A welding robot stands on a pipe column. This part spreads the column's load into the floor frame of the cell.

- The column is a steel pipe, 273 mm outside with a 9.5 mm wall, upright on the middle of the part. Its upper end is closed airtight.
- The floor frame has four M16 threads on a 284 mm square, centred on the column. The screws are ISO 10642, with 90° heads 33.6 mm across, and no head may stand proud.
- Worst load in normal work, when the robot's shoulder accelerates at its peak: 5,000 N m of tipping and 2,100 N m of twist.
- Indoor hall, with grinding dust and wet floors. Fitters handle the edges.
- 400 a year.

Tipping is worst along a diagonal, where it puts 5,000 / 0.402 = 12.4 kN on one screw. That bends a corner of the plate about the pipe, 64 mm away, where the plate is 213 mm wide. At 15.88 mm thick that gives 12,400 × 64 / (213 × 15.88² / 6) = 89 MPa, against 235 for S235. The thickness also leaves 8 mm of metal under the 7.8 mm deep countersinks.

A 344 mm square keeps 13 mm of plate outside each screw head. It is laser-cut from plate, so it needs no tool, and S235 welds to the pipe without preheating. The 60 mm hole in the middle is the column's only vent. Without it the last weld would close an airtight tube, and the heated air would blow through the bead.

The four screw holes are drilled and countersunk in a jig. Both rims have a 0.4 mm chamfer for hands and for the paint, which goes on after welding.

The model, in FreeCAD:

```python
"""Pedestal foot."""

import FreeCAD as App
import Part
from FreeCAD import Vector

CLEARANCE = {3: 3.4, 4: 4.5, 5: 5.5, 6: 6.6, 8: 9, 10: 11, 12: 13.5, 16: 18}


def grid(us, vs):
    return [(u, v) for u in us for v in vs]


EDGE_BREAK = 0.4  # on the cut edges that a hand meets
FOOT_SIDE = 344
ANCHOR_SQUARE = 284
FOOT_THICK, ANCHOR_HEAD = 15.88, 33.6  # ISO 10642 M16
ANCHORS = grid(*[(-ANCHOR_SQUARE / 2, ANCHOR_SQUARE / 2)] * 2)  # the cell's floor frame and its four countersunk screws are left off
VENT_D = 60
broken = [0, FOOT_THICK]

part = Part.makeBox(FOOT_SIDE, FOOT_SIDE, FOOT_THICK, Vector(-FOOT_SIDE / 2, -FOOT_SIDE / 2, 0))
corners = [e for e in part.Edges if abs(e.CenterOfMass.z - FOOT_THICK / 2) < 0.1]
part = part.makeFillet(6, corners)
rims = [e for e in part.Edges if any(abs(e.CenterOfMass.z - level) < 0.1 for level in broken)]
part = part.makeChamfer(EDGE_BREAK, rims)

part = part.cut(Part.makeCylinder(VENT_D / 2, FOOT_THICK + 2, Vector(0, 0, -1)))

d = CLEARANCE[16]
sink_depth = (ANCHOR_HEAD - d) / 2
for x, y in ANCHORS:
    part = part.cut(Part.makeCylinder(d / 2, FOOT_THICK + 2, Vector(x, y, -1)))
    part = part.cut(Part.makeCone(d / 2, ANCHOR_HEAD / 2, sink_depth, Vector(x, y, FOOT_THICK - sink_depth)))

result = part
Part.show(result)
```
